At each end of its travel, a loaded carriage runs into a polyurethane buffer, 25 mm in diameter. This part holds the buffer against a 5.5 kN blow along the rail. We need 600 a year, for dry indoor use.

Take the datum on the rail's centreline, at the aluminium seat, below the face that carries the buffer. The buffer's axis is 27 mm up and 6.5 mm towards the machine's middle, with an M4 screw through it. The rail ends 16 mm in front of the datum and the seat ends 12 mm behind it. The seat has a cross slot 5 mm wide and 2 deep, centred 1.5 mm in front. A steel bar under the seat offers two M6 threads on the centreline, 8 mm in front and 5.5 mm behind. Class 10.9 screws at 12 N m are allowed.

With 28 mm between rail and seat end, the post becomes an L: a 7 mm thick foot reaching 14 mm forward, and an upright 11.5 mm deep and 36 high. It is 27 mm wide and milled from C45, then blackened.

The blow bends the upright most just above its R3 root: 5,500 N × 17 mm over 579 mm³, with the screw hole already taken off, is about 160 MPa. That is comfortable for C45 and too near yield for soft aluminium.

A tongue of 4.9 × 1.8 mm drops into the cross slot and takes the push, so the screws needn't work in shear. They stop the post tipping about its heel, and their friction relieves the tongue. At 12 N m each pulls about 10 kN, on levers of 19.5 and 6 mm. That gives 255 N m against 149 N m. The rear screw runs down through the upright, which leaves the foot short. The buffer's M4 thread passes 1.2 mm clear of that hole.

The part in build123d (millimetres):

```python
"""Stop post. From the rail's line, on the seat, under the face that carries the buffer."""

from build123d import *

CLEAR = {3: 3.4, 4: 4.5, 5: 5.5, 6: 6.6}
MOUTH = 0.3
RAIL_Y = 52
SEAT_Z = 34
BUFFER_Y = 45.5
BUFFER_Z = 61
POST_X0, POST_FACE, POST_X1, POST_Y0, POST_Y1, POST_H = 982, 996, 1007.5, 33, 60, 36
POST_FOOT_T, POST_R = 7, 3
POST_SCREW_XS = (988, 1001.5)
TONGUE_X = 994.5
TONGUE_W = 4.9
TONGUE_H = 1.8
UNDER_EDGE = (Align.CENTER, Align.MAX)


def facing(points, normal):
    """Places on a face, with z out of the metal."""
    return [Plane(p, z_dir=normal).location for p in points]


toe, heel = POST_X0 - POST_FACE, POST_X1 - POST_FACE
with BuildPart() as post:
    with BuildSketch(Plane.XZ.offset(RAIL_Y - POST_Y1)) as section:
        Polygon((toe, 0), (heel, 0), (heel, POST_H), (0, POST_H), (0, POST_FOOT_T), (toe, POST_FOOT_T), align=None)
        fillet(section.vertices().sort_by_distance((0, POST_FOOT_T, 0))[0], POST_R)
        with Locations((TONGUE_X - POST_FACE, 0)):
            Rectangle(TONGUE_W, TONGUE_H, align=UNDER_EDGE)
    extrude(amount=POST_Y1 - POST_Y0)
    chamfer(post.edges().filter_by(Axis.Y).group_by(Axis.Z)[0], MOUTH)
    with Locations([(x - POST_FACE, 0) for x in POST_SCREW_XS]):
        Hole(CLEAR[6] / 2)
    with Locations(facing([(0, BUFFER_Y - RAIL_Y, BUFFER_Z - SEAT_Z)], (-1, 0, 0))):
        Hole(4 / 2)

result = post.part
```
